Trim weights in an underwater vehicle are changed through the mouth of its hull tube, where one hand and one spanner fit, and this part holds a stack of them on the flat face of an 8 mm plastic disc whose back is out of reach. Each weight is a steel bar 105 x 30 x 10 mm with two 5.5 mm holes 52 mm apart; three are normal and four the most, about 1 kg, to be held in a 10 g knock. The disc offers two M3 threads 26 mm apart on the same middle line. The place is dry, and 100 pieces a year are wanted.

With the disc's back out of reach, loose bolts would turn under the spanner. So the plate has two M5 studs clinched in it, 52 mm apart and flush below, and the nuts are worked from the front alone.

Clinching needs a sheet that yields round the stud's head, which 5052 does. I laser-cut it 3 mm thick, then ream the studs' holes and countersink the screws' in a jig. Sunk heads let the first weight lie flat.

The plate is as wide as the weights, 30 mm, and 72 mm long, which leaves 10 mm beyond each stud's centre. That width matters: four weights in a 10 g knock push with 100 N, 23 mm off the disc. The 2.3 N m tips the plate about its edge, 15 mm from the screws, and pulls each M3 with some 77 N, modest for threads in plastic.

CAD program (FreeCAD, mm):

```python
"""Stud plate. Two studs are clinched in it, flush with its underside, so that the trim nuts are worked from one side."""

import FreeCAD as App
import Part
from FreeCAD import Vector

CLEARANCE = {3: 3.4, 4: 4.5, 5: 5.5, 6: 6.6}
SUNK_HEAD = 2.24  # ISO 10642 head, in thread diameters
SHEET_T, BEND_R = 3, 4
PAYLOAD_RAILS = ((-26, -74), (26, -74))
TRIM_W = 30
STUD_PLATE_L = 72
STUD_PLATE_YS = (-13, 13)
DOWN = Vector(0, 0, -1)


def flat(z, spots):
    """Places on a level face, at (x, y)."""
    return [Vector(x, y, z) for x, y in spots]


def drilled(shape, places, d, depth):
    return shape.cut([Part.makeCylinder(d / 2, depth, p, DOWN) for p in places])


def countersunk(shape, places, d, depth):
    hole_r, head_r = CLEARANCE[d] / 2, SUNK_HEAD * d / 2
    shape = drilled(shape, places, CLEARANCE[d], depth)
    # A 90 degree sink is as deep as its radius shrinks
    return shape.cut([Part.makeCone(head_r, hole_r, head_r - hole_r, p, DOWN) for p in places])


BAY_YS = [y for y, _ in PAYLOAD_RAILS]
TRIM_BOLTS, STUD_PLATE_SCREWS = ([(0, y) for y in ys] for ys in (BAY_YS, STUD_PLATE_YS))

plate = Part.makeBox(TRIM_W, STUD_PLATE_L, SHEET_T, Vector(-TRIM_W / 2, -STUD_PLATE_L / 2, 0))
corners = [e for e in plate.Edges if abs(e.CenterOfMass.z - SHEET_T / 2) < 0.01]
plate = plate.makeFillet(BEND_R, corners)
plate = drilled(plate, flat(SHEET_T, TRIM_BOLTS), 5, SHEET_T)
plate = countersunk(plate, flat(SHEET_T, STUD_PLATE_SCREWS), 3, SHEET_T)

result = plate.removeSplitter()
Part.show(result)
```
